400,000 a year, four to each 50 g indoor quadcopter. The part holds a motor, guards its propeller and is a landing leg. Datum: rotor axis at the floor; the arm comes from -x; sizes in mm.

- Motor: can 7.0 across, from 12.5 to 32.5 up. On top are a 3.4 boss, 1 high, a 2.2 bearing bush that stands 0.5 out of it, and the shaft. Two 0.5 leads leave underneath and must reach the arm's bore. The motor must be replaceable.
- Arm: aluminium tube, 3 square with a 1.8 bore, axis 30 up, ending 5.8 from the rotor axis. It has a 1.5 hole in its underside at x = -9.0, and must come off with a small screwdriver.
- Propeller: 55 across, hub from 34.8 up, lowest blade edge 37.2 up.
- Loads: 0.25 N thrust upward, 1.4 mN·m, and landings.
- The craft may drift against a wall at 0.5 m/s; the blades shouldn't touch it.
- Stay within 40 of the axis.

Three jobs in one piece save two joints at every rotor, and 400,000 a year pays for a mould with three slides. Acetal is springy and takes up very little water, so a press seat stays true.

The can enters from below up to a 0.9 mm ledge, which takes the thrust. The seat is 6.98 mm for its top 4.5 mm; lower down, two sprung flats grip the can and end in 0.25 mm barbs. A 3 mm tube with a 2.5 mm bore, slipped over the shaft and the bush, presses on the boss and drives the motor out. A 2 mm wide channel leads the wires up, and its sloping roof turns them into the arm. A 1.4 mm screw from below enters the arm's hole.

The ring is 1.5 mm thick and its inside is 61 mm, 3.0 mm clear of the blades. Three spokes, 2.4 mm wide, curve up to it, about 2 mm under the tips. With a 1.0 mm ring and 1.6 mm spokes the gap would be 3.5 mm, but by estimate 2 N closes it, which stops 50 g at about 0.37 m/s, short of the 0.5 asked. Half as thick and as wide again, both are 3.4 times as stiff against the wall's push: about 5.8 N closes the 3.0 mm. That takes up 8.7 mJ, which stops the craft, 2 g heavier, at about 0.58 m/s. The foot is a pierced 1.6 mm web with a turned-up toe.

The model, in CadQuery:

```python
"""Motor pod."""

import math
import cadquery as cq

LEAST_DRAFT = 0.6
LEAD_IN, ROOT_R = 0.3, 0.4
PRESS = 0.08  # by which the narrow flats or ribs of a moulded seat are tighter than the metal in it
ARM = 3
ARM_Z = 30
ARM_WALL = 0.6
LOCK_AT = 3.2
LOCK_IN = ARM_WALL
SEAT_PLAY, SEAT_CORNER, CRUSH_R, CRUSH_Y = 0.06, 0.25, 0.3, 0.95  # the seats' walls stand clear of the arm, and four crush ribs grip it
MOTOR_D = 7
MOTOR_LENGTH = 20
MOTOR_Z = 12.5
MOTOR_TOP = MOTOR_Z + MOTOR_LENGTH
POD_D, LEDGE_T, LEDGE_HOLE_D = 8.6, 0.9, 3.8
MOTOR_SEAT_D, MOTOR_GRIP = 6.98, 4.5  # the seat is straight for this length and drafted below it
BARB, BARB_H = 0.25, 0.8  # two straight flats spring the sleeve on the can, and each ends in a barb under it
POD_BOTTOM, POD_TOP = MOTOR_Z - BARB_H, MOTOR_TOP + LEDGE_T
RIB_W, RIB_END, RIB_BLEND = 3.4, 6, 1.5
CHANNEL_W, CHANNEL_END, ARM_STOP, LEAD_EYE = 2, 5.2, 5.8, 1.6
WINDOW_H, WINDOW_Z = 2.3, (16.4, 21.9)
WINDOW_OUTLINE = [(1, 0), (6, 5), (-5.5, 5), (-3.8, 0)]  # one side's, from above: it runs from the foot's post round into the rib
SOCKET, SOCKET_END, SOCKET_CORNER, LOCK_BOSS_D = 4.8, 10.6, 0.4, 3
RING_D, RING_W, RING_H, RING_Z = 64, 1.5, 2.4, 36.5  # the ring's and the spokes' widths keep a wall off the blades at 0.5 m/s
SPOKES, SPOKE_W, SPOKE_BLEND = 3, 2.4, 1.5
SPOKE_Z, SPOKE_ROOT_H, SPOKE_TIP_H, SPOKE_LEVEL_R = 30.8, 2.4, 1.5, 7
FOOT_T = 1.6
FOOT_OUTLINE = [(3, 19.5), (4.1, 19.5), (9.4, 3.4), (10.1, 3.4), (10.1, 4.3), (11.3, 4.3), (11.3, 1.6), (9.7, 0), (7.8, 0), (4.6, 6.8), (3.7, 10.5), (3.7, POD_BOTTOM + 0.5), (3, POD_BOTTOM + 0.5)]
FOOT_HOLES = [[(4.9, 11), (6, 11), (6.8, 8.6), (5.3, 8.6)], [(5.3, 7.3), (7.2, 7.3), (8.1, 4.6), (6.6, 4.6)], [(7.4, 2.8), (9.4, 2.5), (9.8, 1.6), (9.3, 1), (8.3, 1)]]
LOCK_SCREW_LENGTH = 4
LOCK_X, LOCK_Z = -ARM_STOP - LOCK_AT, ARM_Z - ARM / 2 + LOCK_IN - LOCK_SCREW_LENGTH
PILOT_D = 1.1
RADIAL = cq.Plane(origin=(0, 0, 0), xDir=(-1, 0, 0), normal=(0, 1, 0))  # radius and height of the revolved profiles


def arm_seat(mouth, floor, eye_length):
    """The seat of a 3 mm square arm along x at z = 0, from its chamfered mouth to its floor. A crush rib in each side centres the arm, and two under it lift it against the roof.
    The eye in the floor is narrower than the arm's bore, and keeps the leads off its edge."""
    length, crest = floor - mouth, (ARM - PRESS) / 2 + CRUSH_R
    ribs = (
        cq.Workplane("YZ", origin=(mouth, 0, 0))
        .pushPoints([(crest, 0), (-crest, 0), (CRUSH_Y, -crest), (-CRUSH_Y, -crest)])
        .circle(CRUSH_R)
        .extrude(length)
    )
    eye = (
        cq.Workplane(origin=(floor, 0, 0))
        .box(eye_length, LEAD_EYE, LEAD_EYE, centered=(False, True, True))
        .edges("|X").fillet(ROOT_R)
    )
    outer, inner = [
        cq.Sketch().rect(side, side).vertices().fillet(SEAT_CORNER).reset()
        for side in (ARM + 2 * LEAD_IN, ARM - LEAD_IN)
    ]
    lead_in = (
        cq.Workplane("YZ", origin=(mouth, 0, 0))
        .placeSketch(outer, inner.moved(cq.Location(cq.Vector(0, 0, 1.5 * LEAD_IN))))
        .loft(ruled=True)
    )
    return (
        cq.Workplane(origin=(mouth, 0, -SEAT_PLAY / 2))
        .box(length, ARM + 2 * SEAT_PLAY, ARM + SEAT_PLAY, centered=(False, True, True))
        .edges("|X").fillet(SEAT_CORNER)
        .cut(ribs)
        .union(eye)
        .union(lead_in)
    )


def spoke_underside():
    """The start, middle and end of the arc under the spokes, from the pod's wall, where it is level, up to the ring."""
    start, end = (POD_D / 2 - 0.5, SPOKE_Z), (RING_D / 2 - RING_W, RING_Z)
    run, rise = end[0] - start[0], end[1] - start[1]
    sag = math.tan(math.atan2(rise, run) / 2) / 2
    return start, (start[0] + run / 2 + rise * sag, start[1] + rise / 2 - run * sag), end


def pod_room():
    """The motor's seat, open below, between the ledge that takes the thrust and two barbs; and the channel for the leads, whose sloping roof turns them into the arm's socket.
    The barbs' 45 degree faces let go when a 3 mm tube, slipped over the shaft, presses on the can's boss."""
    seat, seat_z, flat, eye_top = MOTOR_SEAT_D / 2, MOTOR_TOP - MOTOR_GRIP, (MOTOR_D - PRESS) / 2, ARM_Z + LEAD_EYE / 2
    mouth = seat + (seat_z - POD_BOTTOM) * math.tan(math.radians(LEAST_DRAFT))
    side = [(mouth + LEAD_IN, POD_BOTTOM), (flat - BARB, MOTOR_Z - 0.2), (flat - BARB, MOTOR_Z), (flat, MOTOR_Z + BARB), (flat, WINDOW_Z[1] - 0.5), (mouth, WINDOW_Z[1] + 0.5), (mouth, POD_TOP)]
    roof_z = eye_top + 0.2
    above_roof = (
        cq.Workplane("XZ", origin=(0, CHANNEL_W, 0))
        .polyline([(-2 * CHANNEL_END, roof_z + CHANNEL_END), (CHANNEL_END, roof_z - 2 * CHANNEL_END), (CHANNEL_END, roof_z + CHANNEL_END)])
        .close()
        .extrude(2 * CHANNEL_W)
    )
    channel = (
        cq.Workplane(origin=(-CHANNEL_END / 2, 0, POD_BOTTOM))
        .rect(CHANNEL_END, CHANNEL_W)
        .extrude(POD_TOP - POD_BOTTOM, taper=LEAST_DRAFT)
        .cut(above_roof)
    )
    flats = (
        cq.Workplane("YZ", origin=(-POD_D, 0, 0))
        .polyline(side + [(-y, z) for y, z in side[::-1]])
        .close()
        .extrude(2 * POD_D)
    )
    return (
        cq.Workplane(RADIAL)
        .polyline([(0, POD_BOTTOM), (mouth + LEAD_IN / 2, POD_BOTTOM), (mouth, POD_BOTTOM + LEAD_IN / 2), (seat, seat_z), (seat, MOTOR_TOP),
                   (LEDGE_HOLE_D / 2, MOTOR_TOP), (LEDGE_HOLE_D / 2, POD_TOP), (0, POD_TOP)])
        .close()
        .revolve(360, (0, 0, 0), (0, 1, 0))
        .intersect(flats)
        .union(channel)
    )


def make_pod():
    """Motor pod, guard and foot in one moulding. The arm comes from -x."""
    ring_in, ring_mid, ring_out = RING_D / 2 - RING_W, (RING_D - RING_W) / 2, RING_D / 2

    # a dish, of which three spokes and their blends into the ring are kept
    under_start, under_middle, under_end = spoke_underside()
    dish = (
        cq.Workplane(RADIAL)
        .moveTo(*under_start)
        .lineTo(POD_D / 2 - 0.5, SPOKE_Z + SPOKE_ROOT_H)
        .lineTo(SPOKE_LEVEL_R, SPOKE_Z + SPOKE_ROOT_H)
        .tangentArcPoint((ring_mid, RING_Z + SPOKE_TIP_H), relative=False)
        .lineTo(ring_mid, RING_Z)
        .lineTo(*under_end)
        .threePointArc(under_middle, under_start)
        .close()
        .revolve(360, (0, 0, 0), (0, 1, 0))
    )
    gaps = cq.Workplane().circle(ring_in + 0.1).extrude(RING_Z + RING_H)
    spoke = cq.Workplane().box(ring_out, SPOKE_W, RING_Z + RING_H, centered=(False, True, False))
    for i in range(SPOKES):
        gaps = gaps.cut(spoke.rotate((0, 0, 0), (0, 0, 1), i * 360 / SPOKES))
    gaps = (
        gaps.edges("|Z")
        .filter(lambda e: math.hypot(e.Center().x, e.Center().y) > POD_D)
        .fillet(SPOKE_BLEND)
    )
    ring = (
        cq.Workplane(RADIAL)
        .moveTo(ring_mid, RING_Z + RING_H / 2)
        .rect(RING_W, RING_H)
        .revolve(360, (0, 0, 0), (0, 1, 0))
        .faces(">Z").edges().fillet(0.35 * RING_W)
    )
    pod = dish.cut(gaps).union(ring)

    # sleeve, with the channel's rib on the arm's side; it widens downward with its bore's draft, for an even wall
    sleeve = (
        cq.Sketch()
        .push([(-RIB_END / 2, 0)])
        .rect(RIB_END, RIB_W)
        .reset()
        .vertices().fillet(1)
        .reset()
        .circle(POD_D / 2)
        .clean()
        .reset()
        .vertices(cq.selectors.BoxSelector((-POD_D / 2, -RIB_W, -1), (0, RIB_W, 1)))
        .fillet(RIB_BLEND)
        .reset()
    )
    pod = pod.union(
        cq.Workplane(origin=(0, 0, POD_TOP))
        .placeSketch(sleeve)
        .extrude(POD_BOTTOM - POD_TOP, taper=-LEAST_DRAFT)
    )
    pod = pod.union(
        cq.Workplane(origin=(-SOCKET_END / 2, 0, ARM_Z))
        .box(SOCKET_END, SOCKET, SOCKET)
        .edges("|Z").fillet(SOCKET_CORNER)
    )

    # under the socket, the boss of the screw that locks the arm
    lock = cq.Workplane(origin=(LOCK_X, 0, LOCK_Z))
    pod = pod.union(lock.circle(LOCK_BOSS_D / 2).extrude(ARM_Z - LOCK_Z))
    pod = pod.cut(cq.Workplane(origin=(LOCK_X, 0, LOCK_Z)).circle(PILOT_D / 2).extrude(ARM_Z - LOCK_Z))

    # ladder foot with a turned-up toe
    foot = (
        cq.Workplane("XZ", origin=(0, FOOT_T / 2, 0))
        .polyline(FOOT_OUTLINE)
        .close()
        .extrude(FOOT_T)
        .edges("|Y").filter(lambda e: e.Center().z < 2).fillet(1.5)
        .edges("|Y").filter(lambda e: e.Center().z > 4 and e.Center().x > 10).fillet(0.4)
    )
    for hole in FOOT_HOLES:
        foot = foot.cut(
            cq.Workplane("XZ", origin=(0, FOOT_T / 2, 0))
            .polyline(hole)
            .close()
            .extrude(FOOT_T)
            .edges("|Y").fillet(0.3)
        )
    pod = pod.union(foot)

    for z in WINDOW_Z:
        pod = pod.cut(
            cq.Workplane(origin=(0, 0, z - WINDOW_H / 2))
            .polyline(WINDOW_OUTLINE + [(x, -y) for x, y in WINDOW_OUTLINE[-2:0:-1]])
            .close()
            .extrude(WINDOW_H)
        )
    return pod.cut(pod_room()).cut(arm_seat(-SOCKET_END, -ARM_STOP, 1).translate((0, 0, ARM_Z)))


result = make_pod()
```
